Go stones (19 x 5.3 mm) stand in a tube with a 20 mm bore, its foot 6.6 mm above a deck. Your part is the servo arm that slides the lowest one out while the rest, up to 0.5 N, wait above it.

Datum: the tube's axis at deck level. The shaft is at (-34.5, 2.5). In a 54° swing the arm must move the stone 32 mm along -y, as straight as it can, then return and leave the bore clear. With the arm out, a stone dropped into the tube must not escape.

The stone's rim is widest at 2.65 mm above the deck. The horn has a 6.9 mm hub, a blade whose underside is 5.1 mm up, and an M2 hole 12.4 mm out. Screw heads on the deck are up to 0.8 mm high. A pillar and a taller screw head limit the arm to 49 mm from the shaft. Stall torque is 0.16 N m; 300 a year.

The arm has two jobs: push one stone and hold up the others. Both fit in one flat outline, laser cut from 3 mm clear acrylic. Under the blade it spans 2.1 to 5.1 mm above the deck, so it meets the rim, slips below the second stone at 5.3 mm and clears the screw heads.

The pushing face is an arc of 25 mm radius. Over the 54° swing its push on the stone turns only from about 14° on one side of the path to about 10° on the other. At rest the face stands 1.7 mm behind the bore.

Behind the face a broad tail, rounded to a 45 mm radius, follows under the tube and carries the stack. It leaves 1.5 mm below the tube's foot, too little for a 5.3 mm stone.

The tip stays within 47.5 mm of the shaft. The longest lever to the stone is 40 mm, so the servo can push with 4 N at stall. A 7.1 mm hole pilots on the hub, and a 2.2 mm hole takes the M2 screw.

CAD program (CadQuery, mm):

```python
"""Pusher.

The origin is on the shaft at the arm's underside, 2.1 mm above the deck, and x runs outward along the horn's blade.
At rest this x is turned 20 degrees from the brief's +x toward +y; the arm swings from there toward -y.
"""

from math import sqrt
import cadquery as cq

M2_CLEAR = 2.2
SHEET = 3
HUB_D = 6.9
HUB_PLAY = 0.2
ARM_SCREW_X = 12.4
PUSHER_ROOT_R = 7.5
PUSHER_L = 47
PUSHER_TIP_W = 5
FACE_X, FACE_Y, FACE_R, FACE_FROM, FACE_BLEND = 34, -2.5, 25, 27, 10  # the round face drives the stone straight, and rests 1.7 behind the bore
TAIL_FROM, TAIL_X, TAIL_Y, TAIL_R = 18, 26, 28, 45  # the tail carries the stack to the servo's end of travel


def corners_near(plate, *points):
    return plate.newObject(
        [plate.edges(cq.selectors.NearestToPointSelector((x, y, SHEET / 2))).val() for x, y in points]
    )


def arm(outline):
    """An arm hangs under the horn's blade: the hub is its pilot, and a screw with a nut clamps the two together."""
    return (
        outline.extrude(SHEET)
        .faces(">Z")
        .workplane(origin=(0, 0, SHEET))
        .pushPoints([(0, 0)])
        .hole(HUB_D + HUB_PLAY)
        .faces(">Z")
        .workplane(origin=(0, 0, SHEET))
        .pushPoints([(ARM_SCREW_X, 0)])
        .hole(M2_CLEAR)
    )


def on_face(x):
    return x, FACE_Y + FACE_R - sqrt(FACE_R**2 - (x - FACE_X) ** 2)


blend = [(FACE_FROM - FACE_BLEND, -PUSHER_ROOT_R), on_face(FACE_FROM), (TAIL_FROM, PUSHER_ROOT_R)]
tip = [on_face(PUSHER_L), (PUSHER_L, on_face(PUSHER_L)[1] + PUSHER_TIP_W)]
outline = (
    cq.Workplane("XY")
    .moveTo(0, PUSHER_ROOT_R)
    .threePointArc((-PUSHER_ROOT_R, 0), (0, -PUSHER_ROOT_R))
    .lineTo(*blend[0])
    .lineTo(*blend[1])
    .threePointArc(on_face(FACE_X), tip[0])
    .lineTo(*tip[1])
    .radiusArc((TAIL_X, TAIL_Y), -TAIL_R)
    .lineTo(*blend[2])
    .close()
)

result = arm(outline)
result = corners_near(result, *blend).fillet(6)
result = corners_near(result, (TAIL_X, TAIL_Y)).fillet(3)
result = corners_near(result, *tip).fillet(1.5)
```
